- Task: lead air from a soft tube into the bellows on a glove's digit, and anchor the bellows' rear end.
- Datum: the end that faces the folds, y = 0, on the air axis. All else lies at negative y.
- Bellows: a polyethylene-elastomer neck, 10 mm outside, reaches in to y = −3.75. It must be sealed on its outside, since its inside is rough.
- Holding block: from y = −0.25 to −16.25, with two end walls 2.4 mm thick. The near wall has a round seat of 12 mm, the far one of 7 mm. Both open downwards, and the block is pushed on from above.
- Tube: silicone, 4 mm bore, 6 mm outside, pushed on from the far end.
- Air at up to 110 kPa thrusts the part away from the bellows with 17.5 N; vacuum of 60 kPa pulls it back with 10 N.
- 150,000 a year, indoors.

The joint to the bellows decides the material. LDPE welds to a polyethylene elastomer, so a cup 3.75 mm deep goes over the neck and is welded on its outside. The cup is 12 mm over a 10 mm bore, which fills the block's near seat, and its mouth is flared by 0.3 mm to start on the neck.

Behind the cup the part narrows to a 7 mm stem for the far seat. A 9.5 mm collar on each side of that wall takes thrust and vacuum. The seat is open below, so I count only the upper half of a collar: 1.1 mm thick, it has π x 7 x 1.1 / 2 = 12 mm² in shear, and 17.5 N is about 1.4 MPa. The collars stand 2.8 mm apart on a 2.4 mm wall, so they clear it as the block is pushed on.

The 6 mm barb has a 5 mm crest, which stretches the tube by a quarter. The bore is 2.3 mm in the barb and widens towards the cup. Everything is round, so the mould parts on a plane through the axis, with a core pin from each end.

The model, in CadQuery:

```python
"""Inlet nipple."""

import cadquery as cq

BELLOWS_WALL = 0.45  # of the folds; the neck, 1.35 thick, stops on a shoulder of this width
NECK_D, NECK_L = 10, 7.5  # necks are held and sealed on their outside, which the mould forms
BLOCK_L = 16
BLOCK_WALL = 2.4
BLOCK_GAP = 0.25  # between a block and the first fold
STEM_D, COLLAR_D, COLLAR_T, NIPPLE_D = 7, 9.5, 1.1, 12
BARB_D, BARB_NECK, BARB_L, BARB_BORE = 5, 4.5, 6, 2.3  # for 6 x 4 tube, which they stretch by a quarter


def turned(profile):
    """A round solid about Y from (radius, y) corners."""
    return cq.Workplane("XY").polyline(profile).close().revolve(360, (0, 0, 0), (0, 1, 0))


def barb(y, way, neck=BARB_NECK, crest=BARB_D, length=BARB_L):
    """Corners of a hose barb from its root at y to its tip."""
    return [(neck / 2, y), (neck / 2, y + way * length / 2), (crest / 2, y + way * length / 2), (neck / 2 - 0.05, y + way * length)]


NIPPLE_L = BLOCK_GAP + BLOCK_L + 0.1 + COLLAR_T  # mouth to the root of its barb


def collars(wall_y, way):
    """Corners of the stem with a collar on each side of a block's wall, which begins at wall_y."""
    near, far = wall_y - way * 0.3, wall_y + way * (BLOCK_WALL + 0.1)
    draft = way * 0.05
    inner = [(STEM_D / 2, near - way * COLLAR_T), (COLLAR_D / 2, near - way * COLLAR_T + draft), (COLLAR_D / 2, near - draft), (STEM_D / 2, near)]
    return inner + [(STEM_D / 2, far), (COLLAR_D / 2, far + draft), (COLLAR_D / 2, far + way * COLLAR_T - 2 * draft)]


def end_cup():
    """Outer and inner corners of the cup that is welded over an end neck, and of the stem that a block holds."""
    deep = NECK_L / 2
    outside = [(NIPPLE_D / 2, 0), (NIPPLE_D / 2, -deep - 1), (STEM_D / 2, -deep - 3.5), *collars(BLOCK_WALL - BLOCK_L - BLOCK_GAP, -1)]
    return outside, [(2, -deep - 2.6), (NECK_D / 2 - BELLOWS_WALL, -deep), (NECK_D / 2, -deep), (NECK_D / 2, -0.4), (NECK_D / 2 + 0.3, 0)]


outside, inside = end_cup()

result = turned([*outside, *barb(-NIPPLE_L, -1), (BARB_BORE / 2, -NIPPLE_L - BARB_L), (BARB_BORE / 2, -NIPPLE_L), *inside])
```
